We need the piece that carries the control board of a small school kit car, 20,000 a year. Datum: middle of the front cross axle, y rearward, z up. It sits on two 4.8 mm cross axles (ribs 1.8 mm) that run across the car at y = 0 and y = 16. Beams flank it, with inner faces 16.2 mm apart and tops at z = 3.7. The board is 40 mm wide, runs from y = -20.5 to 37.5, and has its underside at z = 13. Two ST2.2 × 6.5 screws hold it at x = ±5, y = 8. Solder tails stand up to 2 mm below it at x = 13.2, y = -18 and y = 26. Pupils press a sensor into the board at y = -18, so it must not rock. The front and rear faces should offer building-set holes at z = 8: cross at x = ±8, round at x = 0. Indoor use, fitted by hand.

Both screws lie on one line across the car, so alone they would let the board rock when the sensor is pressed in. I add a ledge at the front and one at the rear, 15 mm wide and level with the screw bosses at z = 13, with outer faces 23.8 mm apart. Between them the deck stops at 11.7 mm. It is 23.4 mm wide, which keeps it clear of the solder tails at x = 13.2.

The deck reaches out over the beams with 0.6 mm to spare. Below it, two tubes 15.8 mm long fit between the beams and take the axles.

The block is injection moulded in ABS. The deck is hollow from below under a 1.4 mm roof, so that it does not sink. The bosses are 4.6 mm across with 1.75 mm pilots. Slides form the set's holes in both end faces, 6.2 mm deep.

The model, in FreeCAD:

```python
"""Board block. Two cross blocks on the front tie axles, bridged by the deck that carries the board."""

import math
import FreeCAD as App
import Part
from FreeCAD import Vector

STUD = 8
BEAM_W = 7.4
BEAM_T = 7.8
PIN_HOLE = 4.9
COUNTERBORE = 6.2
COUNTERBORE_DEEP = 0.8
POCKET_W = 4.8  # cored pockets between the holes
POCKET_RING = 7
AXLE_D = 4.8
AXLE_RIB = 1.8
SLIP = 0.1  # a cross hole is this much larger than its axle
GRIP = (0.04, 1.5)  # two ribs in it: closer than the axle is wide by, and long; from moulds true to 0.01 they take 10 to 18 N to push
GRIP_RAMP = 0.6  # at each end of a rib
FLARE = (0.2, 1.1)  # mouth of a cross hole: wider on each side by, long
DRAFT = 0.7
SLOPE = math.tan(math.radians(DRAFT))
TIE_Y = (0, 2 * STUD, 6 * STUD)
NOSE_T = 2 * STUD - 0.2
SCREW_PILOT = 1.75
BLOCK_TOP = STUD + BEAM_W / 2
BLOCK_RIB_X = 3.6
BLOCK_WALL = 1.4
BLOCK_TAB = (3, 1.2)  # under the middle hole, between the ribs
BLOCK_HOLE = 6.2  # depth of the holes in its end faces
BOARD_Z = 13
BOARD_SCREWS = [(-5, STUD), (5, STUD)]
BOSS_D = 4.6
X, Y, Z = Vector(1, 0, 0), Vector(0, 1, 0), Vector(0, 0, 1)


def line(a, b):
    return Part.LineSegment(a, b).toShape()


def arc(a, b, c):
    return Part.Arc(a, b, c).toShape()


def cross(more=0.0, z=0.0):
    """Section of the 4.8 mm cross axle."""
    radius, half, corner = (AXLE_D + more) / 2, (AXLE_RIB + more) / 2, 0.3
    tip = math.sqrt(radius ** 2 - half ** 2)
    start = half + corner
    mid = start - corner / math.sqrt(2)
    edges = []
    for c, s in ((1, 0), (0, 1), (-1, 0), (0, -1)):
        quarter = [(tip, -half), (radius, 0), (tip, half), (start, half), (mid, mid), (half, start), (half, tip)]
        p = [Vector(c * x - s * y, s * x + c * y, z) for x, y in quarter]
        edges += [arc(p[0], p[1], p[2]), line(p[2], p[3]), arc(p[3], p[4], p[5]), line(p[5], p[6])]
    return Part.Wire(edges)


def band(path, width, y):
    """A strip with round ends along a level path."""
    (x1, z), (x2, _) = path
    r = width / 2
    return Part.Face(Part.Wire([
        line(Vector(x1, y, z - r), Vector(x2, y, z - r)),
        arc(Vector(x2, y, z - r), Vector(x2 + r, y, z), Vector(x2, y, z + r)),
        line(Vector(x2, y, z + r), Vector(x1, y, z + r)),
        arc(Vector(x1, y, z + r), Vector(x1 - r, y, z), Vector(x1, y, z - r)),
    ]))


def pockets(holes, y, inset=0.0):
    """The waisted pockets that core a beam out between its holes."""
    half, ring = POCKET_W / 2 - inset, POCKET_RING / 2 + inset
    reach = math.sqrt(ring ** 2 - half ** 2)
    cores = []
    for (x1, z), (x2, _) in zip(holes, holes[1:]):
        a, b = Vector(x1 + reach, y, z - half), Vector(x2 - reach, y, z - half)
        c, d = Vector(x2 - reach, y, z + half), Vector(x1 + reach, y, z + half)
        cores.append(Part.Wire([
            line(a, b),
            arc(b, Vector(x2 - ring, y, z), c),
            line(c, d),
            arc(d, Vector(x1 + ring, y, z), a),
        ]))
    return cores


def cross_hole(length, mouths=(1, -1), grip=GRIP):
    """The room of a cross hole along z, flared at its mouths. The axle slides in it; in a through hole two ribs grip its tips and spring the eye oval."""
    flare = min(FLARE[1], length / 7)
    land = {side: length / 2 - flare * (side in mouths) for side in (1, -1)}
    crest, foot, reach = (AXLE_D - grip[0]) / 2, (AXLE_D + SLIP) / 2 + 0.05, grip[1] / 2
    room = Part.Face(cross(SLIP, -land[-1])).extrude(Vector(0, 0, land[1] + land[-1]))
    for side in mouths:
        mouth = Part.makeLoft([cross(SLIP, side * land[side]), cross(SLIP + 2 * FLARE[0], side * length / 2)], True)
        room = room.fuse(mouth)
    room = room.removeSplitter()
    if len(mouths) == 2:
        profile = Part.Face(Part.makePolygon([
            Vector(crest, 0, reach),
            Vector(crest, 0, -reach),
            Vector(foot, 0, -reach - GRIP_RAMP),
            Vector(foot, 0, reach + GRIP_RAMP),
            Vector(crest, 0, reach),
        ]))
        rib = profile.revolve(Vector(0, 0, 0), Z, 90)
        for turn in (-45, 135):
            room = room.cut(rib.rotated(Vector(0, 0, 0), Z, turn))
    return room


def cored(diameter, depth, mouth, direction):
    """The room of a drafted core pin: its nominal size at the far end."""
    return Part.makeCone(diameter / 2 + depth * SLOPE, diameter / 2, depth, mouth, direction)


def deck_room():
    """The hollow under the deck of the board block."""
    top = BLOCK_TOP - BLOCK_WALL
    height = BEAM_W + top
    inset = height * math.tan(math.radians(2 * DRAFT))
    x, y = (2 * STUD + 3.4) / 2, (TIE_Y[1] - BEAM_T + 0.8) / 2
    room = Part.makeWedge(-x, 0, -y, -y + inset, -x + inset, x, height, y, y - inset, x - inset)
    room = room.rotated(Vector(0, 0, 0), X, 90).translated(Vector(0, TIE_Y[1] / 2, -BEAM_W))
    edges = [e for e in room.Edges if abs(e.CenterOfMass.z - top) < 0.01 and abs(e.CenterOfMass.x) > 1]
    return room.makeChamfer(1, edges)


front, middle, neck = -BEAM_T / 2, TIE_Y[1] / 2, STUD - BEAM_W / 2
row = [(-STUD, STUD), (0, STUD), (STUD, STUD)]

beam = band([row[0], row[2]], BEAM_W, front).extrude(Vector(0, middle - front, 0))
# tube on the axle, filled up to the deck on its inner side
tube = Part.makeCylinder(BEAM_W / 2, NOSE_T, Vector(-NOSE_T / 2, 0, 0), X)
filling = Part.makeBox(NOSE_T, BEAM_T / 2 + BLOCK_WALL / 2, neck + 1, Vector(-NOSE_T / 2, -BLOCK_WALL / 2, 0))
ribs = [
    Part.makeBox(BLOCK_WALL, BEAM_T / 2, neck, Vector(x - BLOCK_WALL / 2, front, 0))
    for x in (-BLOCK_RIB_X, BLOCK_RIB_X)
]
tab = Part.makeBox(BLOCK_TAB[0], BEAM_T / 2, BLOCK_TAB[1], Vector(-BLOCK_TAB[0] / 2, front, neck - BLOCK_TAB[1]))
# ledge under the board
ledge = Part.makeBox(2 * STUD - 1, BLOCK_WALL, BOARD_Z - BLOCK_TOP, Vector(-(2 * STUD - 1) / 2, front, BLOCK_TOP))
block = beam.multiFuse([tube, filling, tab, ledge] + ribs).removeSplitter()

block = block.cut(cross_hole(NOSE_T).rotated(Vector(0, 0, 0), Vector(1, 1, 1), 120))
end_hole = cross_hole(BLOCK_HOLE, mouths=(1,)).rotated(Vector(0, 0, 0), X, 90)
for x, z in (row[0], row[2]):
    block = block.cut(end_hole.translated(Vector(x, front + BLOCK_HOLE / 2, z)))
for outer, inner in zip(pockets(row, front), pockets(row, front + BLOCK_HOLE, BLOCK_HOLE * SLOPE)):
    block = block.cut(Part.makeLoft([outer, inner], True, True))
pin_mouth = Vector(row[1][0], front, row[1][1])
block = block.cut(cored(PIN_HOLE, BLOCK_HOLE, pin_mouth, Y))
block = block.cut(Part.makeCylinder(COUNTERBORE / 2, COUNTERBORE_DEEP, pin_mouth, Y))

block = block.fuse(block.mirror(Vector(0, middle, 0), Y)).removeSplitter()
block = block.cut(deck_room())
bosses = [Part.makeCylinder(BOSS_D / 2, BOARD_Z - STUD, Vector(x, y, STUD)) for x, y in BOARD_SCREWS]
block = block.multiFuse(bosses).removeSplitter()
for x, y in BOARD_SCREWS:
    block = block.cut(cored(SCREW_PILOT, BOARD_Z - STUD, Vector(x, y, BOARD_Z), -Z))

result = block
Part.show(result)
```
